Two side walls carry the upper frame of a mobile robot, and with it a 100 kg payload, over the base plate. One drawing should serve left and right.

Measured from the wall's inner face, its mid-length and the base plate's top:
- Base plate, 5 mm thick: slots for tabs 16 mm long at 90 mm either side of mid-length.
- Upper frame: underside 101 mm up; M6 screws 17 mm outboard, at ±32 and ±72 mm along.
- A brace on the outside: tab 3 mm thick and 16 mm high, centred 30 mm up, 87 mm along toward the rear.
- A 38 mm spring perch passes the frame's level 34 mm outboard at mid-length.
- A hex key comes down 21 mm outboard, 97 mm along.
- Cable clips for 4.8 mm holes: 86 mm up at ±36, and 68 mm up, 58 mm along toward the front.

Load: 600 N down on each wall. Dry indoor use. Yearly need: 400.

A wall that is welded below and screwed above needs a foot and a flange. One fold gives the flange, and tabs locate the foot. I use 3 mm S235, laser cut and folded, because it is welded to the base.

The web is 202 mm long and the flange 30 mm wide. If the whole 600 N acts at the screw line, 15.5 mm from the web's middle, the web beside its window and slots, 115 mm in all, sees 9,300/172 = 54 MPa.

Welding moves the wall, so the M6 holes are 7.5 mm wide. The nuts under the flange are 10 mm across flats: they overlap such a hole by 1.25 mm a side, and by only 0.5 mm where the screw stands against its edge. So each nut gets a 12 mm washer, 1.6 mm thick, which still overlaps the edge by 1.3 mm with its own 0.2 mm of play on the screw. With 5 mm of frame, 3 mm of flange and 8 mm of nut that makes 17.6 mm, so the screws are M6 x 20. A 42 mm bite in the flange lets the spring perch by with 2 mm to spare. Notches of 15 x 9 mm at the flange's corners let the key down.

The brace's slot and the clip holes are repeated on both sides of mid-length, so the same piece turns round for the other side. A window of 80 x 56 mm takes out about 100 g and leaves 61 mm of web at each end.

The model, in CadQuery:

```python
"""Upright. The web stands in y-z, with its inner face on x = 0. It serves on either side."""

import cadquery as cq

DECK_Z = 209
DECK_T = 3
BASE_Z = 95
BASE_T = 5
BASE_TOP = BASE_Z + BASE_T
UPRIGHT_X, UPRIGHT_T, UPRIGHT_REACH, UPRIGHT_FLANGE, UPRIGHT_WINDOW, UPRIGHT_NOTCH = 103, 3, 101, 30, (80, 56), (15, 9)
TAB_Y, TAB_L, TAB_PLAY = 90, 16, 0.6
GUSSET_Y = 87
GUSSET_TAB_Z = 30
FRAME_T = 5
FRAME_Z = DECK_Z - DECK_T - FRAME_T
FRAME_SCREW_X = 120
FRAME_SCREW_YS = (-72, -32, 32, 72)
FRAME_SCREW_FLOAT = 7.5
SPACER_H = 55
TRAY_T = 4
TRAY_Z = BASE_TOP + SPACER_H
TRAY_TOP = TRAY_Z + TRAY_T
ARM_X = 143
ARM_W = 26
SPRING_D = 38
SPRING_X = ARM_X + (ARM_W - SPRING_D) / 2  # the spring perch's middle, from the robot's middle like UPRIGHT_X
SEAT_D = SPRING_D
LANE_Z, LANE_CLIP_Y, MOTOR_CLIP_Y, MOTOR_CLIP_Z = TRAY_TOP + 27, 36, 58, 168
CLIP_HOLE = 4.8
SIDES = (1, -1)


def mirrored(points):
    return [(s * x, y) for x, y in points for s in SIDES]


t, height = UPRIGHT_T, FRAME_Z - BASE_TOP

# the folded sheet; the inside radius is one thickness
upright = (
    cq.Workplane("XZ")
    .moveTo(0, 0)
    .lineTo(0, height - 2 * t)
    .tangentArcPoint((2 * t, height), relative=False)
    .lineTo(UPRIGHT_FLANGE, height)
    .lineTo(UPRIGHT_FLANGE, height - t)
    .lineTo(2 * t, height - t)
    .tangentArcPoint((t, height - 2 * t), relative=False)
    .lineTo(t, 0)
    .close()
    .extrude(UPRIGHT_REACH, both=True)
)

tabs = (
    cq.Workplane("XY", origin=(0, 0, 1 - BASE_T))
    .pushPoints([(t / 2, s * TAB_Y) for s in SIDES])
    .rect(t, TAB_L)
    .extrude(BASE_T - 1)
)
upright = upright.union(tabs)

# openings in the web
window = (
    cq.Workplane("YZ")
    .center(0, height / 2 - 2)
    .rect(*UPRIGHT_WINDOW)
    .extrude(t)
    .edges("|X")
    .fillet(12)
)
gusset_slots = (
    cq.Workplane("YZ")
    .pushPoints(mirrored([(GUSSET_Y, GUSSET_TAB_Z)]))
    .rect(t + TAB_PLAY, TAB_L + TAB_PLAY)
    .extrude(t)
)
clip_holes = (
    cq.Workplane("YZ")
    .pushPoints(mirrored([(LANE_CLIP_Y, LANE_Z - BASE_TOP), (MOTOR_CLIP_Y, MOTOR_CLIP_Z - BASE_TOP)]))
    .circle(CLIP_HOLE / 2)
    .extrude(t)
)
upright = upright.cut(window).cut(gusset_slots).cut(clip_holes)

# openings in the flange
flange = cq.Workplane("XY", origin=(0, 0, height - t))
screw_holes = (
    flange.pushPoints([(FRAME_SCREW_X - UPRIGHT_X, y) for y in FRAME_SCREW_YS])
    .circle(FRAME_SCREW_FLOAT / 2)
    .extrude(t)
)  # wide enough for what the welding moves; a 12 mm washer goes under each nut
perch_hole = flange.moveTo(SPRING_X - UPRIGHT_X, 0).circle((SEAT_D + 4) / 2).extrude(t)  # lets the spring perch by
notches = (
    flange.pushPoints([(UPRIGHT_FLANGE, s * UPRIGHT_REACH) for s in SIDES])
    .rect(*(2 * v for v in UPRIGHT_NOTCH))
    .extrude(t)
    .edges("|Z")
    .fillet(3)
)  # lets the hex key down
upright = upright.cut(screw_holes).cut(perch_hole).cut(notches)

result = upright
```
